Design the plug that closes the foot end of a 40 mm air cylinder.

Measured up from the cylinder's foot, its 42 mm seat ends at a shoulder at 10 mm. A DIN 472 circlip, 42 × 1.75, holds the plug from below with its upper face at 4.8 mm. The circlip's lugs reach in to 32.7 mm diameter. An O-ring of 39 × 1.5 seals in the seat. Nothing may stand below the foot.

The air is filtered and dry, up to 10 bar. At the end of each down stroke a rubber ring, 22 to 30 mm in diameter, lands on the inner face, and the plug may see 4.4 kN. Yearly need: 400.

The plug is round with one groove, so it is turned from 6061-T6 bar in two chuckings and anodised. Its 5.2 mm rim fills the space between shoulder and circlip, at 41.96 diameter for an easy push into the 42 seat.

The O-ring groove has a 39.6 root, which leaves 1.2 mm for the 1.5 cord, a squeeze of 20%. I set it off centre. The inner land is only 1.15 wide, while the outer one, which bears on the circlip, gets 2.05 and shears at 4400 / (π × 39.6 × 2.05) = 17 MPa.

A boss of 28 mm passes inside the circlip's lugs and thickens the middle to 8.2. It ends 1.8 above the foot. The inner face stays flat for the rubber ring.

The part in CadQuery (millimetres):

```python
"""Rear cover. z = 0 is its inner face, 10 above the cylinder's foot, and z runs down towards the foot."""

import cadquery as cq

LEAD = 0.5  # lead-in of bores and spigots
SMALL_LEAD = 0.3  # the same at the rim's inner edge
PLAY = 0.04  # off the diameter of a pilot or a running shaft
SEAT_D = 42
COVER_T = 5.2
COVER_GROOVE_D, COVER_GROOVE_W, COVER_LAND = 39.6, 2, 1.15  # the inner land is the narrow one; the outer bears on the circlip
BOSS_D = 28  # passes the circlip's lugs
REAR_BOSS_H = 3


def cover_rim(boss_h):
    """(diameter, z) of a cover's outside, from its inner face over the O-ring groove to the end of its boss."""
    d, boss, groove, top = SEAT_D - PLAY, BOSS_D - PLAY, COVER_LAND, COVER_T + boss_h
    return [(d - 2 * SMALL_LEAD, 0), (d, SMALL_LEAD), (d, groove), (COVER_GROOVE_D, groove), (COVER_GROOVE_D, groove + COVER_GROOVE_W), (d, groove + COVER_GROOVE_W), (d, COVER_T),
            (boss, COVER_T), (boss, top - LEAD), (boss - 2 * LEAD, top)]


outside = [(0, 0), *cover_rim(REAR_BOSS_H), (0, COVER_T + REAR_BOSS_H)]
result = (
    cq.Workplane("XZ")
    .polyline([(d / 2, z) for d, z in outside])
    .close()
    .revolve(360, (0, 0, 0), (0, 1, 0))
)
```
